Between the rear end of a 7.0 mm steel motor can and the circuit board soldered to it, a micro servo needs a seat that keeps the board's copper off the can. The motor's two 0.3 mm tags pass through at 1.45 mm either side of its middle line and 1.8 mm to one side of its axis, and solder may stand up round them on the board; the gap may be up to 0.4 mm. The motor winding gives off 0.6 W in a long stall, and 1,500 servos are built a year with one each.

All this needs is a thin insulator that stays put while the board is soldered. Self-adhesive polyester, 0.2 mm thick, does it and uses half the gap allowed. A steel-rule die cuts it from strip, and a die of that kind is cheap enough for 1,500 a year.

The disc is 6.8 mm across, so it covers the can's end almost to the edge without standing out past it. Round each tag I cut a notch 1.5 mm wide that runs out to the rim. It leaves 0.6 mm round the tag for solder, and there are no small closed holes to punch out and clear. The notches lie on one side only, so the rest of the disc stays whole and gives the board a broad, flat seat.

The part in build123d (millimetres):

```python
"""Motor spacer. Self-adhesive; it seats the board on the motor and keeps its copper off the can"""

from build123d import *

MOTOR_TAGS = [(way * 1.45, 1.8) for way in (-1, 1)]  # both on one side of the axis, so that the board fits in one polarity only
SPACER_D, SPACER_T, SPACER_NOTCH = 6.8, 0.2, 1.5


def spacer_outline():
    """A disc with a notch for each of the motor's tags."""
    with BuildSketch() as outline:
        Circle(SPACER_D / 2)
        for x, y in MOTOR_TAGS:
            SlotCenterPoint((2 * x, 2 * y), (x, y), SPACER_NOTCH, mode=Mode.SUBTRACT)
    return outline.sketch


with BuildPart() as spacer:
    extrude(spacer_outline(), SPACER_T)

result = spacer.part
```
